This part is the upper end of a drone's folding nozzle rod: it holds the rod, turns on a pivot and stops the rod when it hangs straight.

- Datum: the pivot, an M5 bolt between two plates 13 mm apart, with a 1 mm washer on each side. A spring squeezes the joint with 750 N.
- The motor mount's flat underside lies 32 mm above the pivot and serves as the stop. From there the rod folds 90 degrees inward.
- The plates reach 10.5 mm below the pivot.
- The rod, 16 mm across, ends 38 mm below the pivot. An M3 bolt crosses it at 68.5 mm, through a metal collar of 34.3 mm bore and 11 mm length.
- A 3.5 mm cable in a rubber sleeve enters at 53 mm through a 7 mm hole.
- Load: 8 N at the nozzle, 407 mm below the pivot.
- Wet, chemicals; 800 a year.

Pivot, stop and socket in one piece, 800 times a year, call for a moulding. Glass-filled nylon resists the spring's lasting squeeze.

The tang is 11 mm thick, which fills the 13 mm gap with the washers. Its sides are recessed, leaving a rim, ribs and a boss at the pivot, so there is no thick core to sink. Its heel rises 32 mm to the mount. A push of 8 N at the nozzle gives 3.3 N m, about 330 N at the heel's outer edge, 10 mm from the pivot's line. The opposite corner is rounded away so that the head can turn.

The barrel is 34 mm across, to suit the collar, and starts 14 mm below the pivot, clear of the plates. It is hollow with a wall of 2.6 mm at the mouth and 3.3 mm at the top, formed by a slide. Four inner ribs, drilled to 16.2 mm, hold 36 mm of rod. Their draft opens them from 14.6 mm at the top to 15.8 mm at the mouth, so the drill cuts them over the whole 36 mm. If each rib reached 0.5 mm less far in, they would open to 16.8 mm at the mouth and guide the rod only over its top 8 mm, and below that it could rock. A small flange seats the collar.

The part in CadQuery (millimetres):

```python
"""Rod head. The origin lies 66 mm above the pivot; z points up, and x away from the side to which the rod folds."""

import cadquery as cq

CLEAR_M3 = 3.4
MOUNT_LOW = -34
KNUCKLE_Z = -66
TANG_W = 11
ROD_D = 16
ROD_TOP = -104
ROD_HEAD_D, ROD_HEAD_TOP, ROD_HEAD_END, COLLAR_D, COLLAR_H, LEAD_Z = 34, -80, -140, 38, 11, -119
TANG_HALF = 13
TANG_RIM = 2.8
TANG_RIB_X = 4
LEAD_HOLE = 7
COLLAR_Z = ROD_HEAD_END + COLLAR_H / 2


def rounded(points):
    """A closed outline through (x, y) or (x, y, corner radius)."""
    sketch = cq.Sketch().polygon([p[:2] for p in [*points, points[0]]])
    for x, y, radius in (p for p in points if len(p) > 2):
        sketch = sketch.vertices(cq.selectors.NearestToPointSelector((x, y, 0))).fillet(radius).reset()
    return sketch


def turned(profile):
    """A solid of revolution about z through (radius, z)."""
    return cq.Workplane("XZ").placeSketch(rounded(profile)).revolve(360, (0, 0, 0), (0, 1, 0))


def rod_head_core():
    """The hollow of the barrel, between four ribs that hold the rod."""
    r, roof = ROD_HEAD_D / 2 - 2.6, ROD_HEAD_TOP - 3
    ribs = (
        cq.Workplane("XY", origin=(0, 0, roof))
        .polarArray(r, 45, 360, 4)
        .rect(2 * (r - ROD_D / 2 + 0.7), 3)  # the draft takes 0.6 off their reach, and the drill still cuts them at the mouth
        .extrude(ROD_HEAD_END - roof, taper=0.6)
    )
    core = turned([(0, roof), (r - 0.7, roof, 2), (r, ROD_HEAD_END), (r, ROD_HEAD_END - 0.01), (0, ROD_HEAD_END - 0.01)])
    return core.cut(ribs)


def tang_recess():
    """The pockets in the +y face of the tang, around the knuckle boss and the ribs."""
    half, inner, low = TANG_HALF, TANG_HALF - TANG_RIM, ROD_HEAD_TOP + 0.5
    outline = rounded([(-inner, low, 1), (inner, low, 1), (inner, KNUCKLE_Z + 6), (7.5, MOUNT_LOW - 3, 1), (3.6, MOUNT_LOW - 3, 1), (-inner, KNUCKLE_Z + 5.4, 10)])
    knuckle = cq.Workplane("XZ", origin=(0, TANG_W / 2, KNUCKLE_Z))
    boss = knuckle.circle(5.6).extrude(4, taper=-1)
    cross_rib = knuckle.rect(2 * half, 2.5).extrude(4, taper=-1)
    ribs = (
        knuckle.pushPoints([(-TANG_RIB_X, -half - 2), (TANG_RIB_X, -half - 2)])
        .rect(2.5, 2 * half + 4)
        .extrude(4, taper=-1)
    )
    return (
        cq.Workplane("XZ", origin=(0, TANG_W / 2, 0))
        .placeSketch(outline)
        .extrude(4, taper=1)
        .cut(boss)
        .cut(cross_rib)
        .cut(ribs)
    )


def rod_head_blank():
    """As moulded, parted on y = 0: the barrel, and the ribbed tang with its stop heel."""
    r, seat = ROD_HEAD_D / 2, COLLAR_Z + COLLAR_H / 2
    half = TANG_HALF
    tang = rounded([(-half, ROD_HEAD_TOP - 1), (half, ROD_HEAD_TOP - 1), (half, KNUCKLE_Z + 6), (10, MOUNT_LOW), (2, MOUNT_LOW), (-half, KNUCKLE_Z + 6, 13)])
    recess = tang_recess()
    barrel = turned([(0, ROD_HEAD_TOP), (r, ROD_HEAD_TOP, 4), (r, seat + 4), (r + 2.5, seat + 2.5), (r + 2.5, seat), (r, seat), (r, ROD_HEAD_END), (0, ROD_HEAD_END)])
    pivot = cq.Workplane("XZ", origin=(0, 0, KNUCKLE_Z)).circle(2.65).extrude(TANG_W, both=True)
    return (
        cq.Workplane("XZ")
        .placeSketch(tang)
        .extrude(TANG_W / 2, both=True, taper=0.6)
        .cut(recess)
        .cut(recess.mirror("XZ"))
        .union(barrel)
        .cut(rod_head_core())
        .cut(pivot)
    )


rod_bore = cq.Workplane("XY", origin=(0, 0, ROD_HEAD_END)).circle(ROD_D / 2 + 0.1).extrude(ROD_TOP + 1 - ROD_HEAD_END)
collar_screw = cq.Workplane("XZ", origin=(0, 0, COLLAR_Z)).circle(CLEAR_M3 / 2).extrude(COLLAR_D / 2, both=True)
lead_hole = cq.Workplane("YZ", origin=(ROD_HEAD_D / 2, 0, LEAD_Z)).circle(LEAD_HOLE / 2).extrude(-5)

result = rod_head_blank().cut(rod_bore).cut(collar_screw).cut(lead_hole)
```
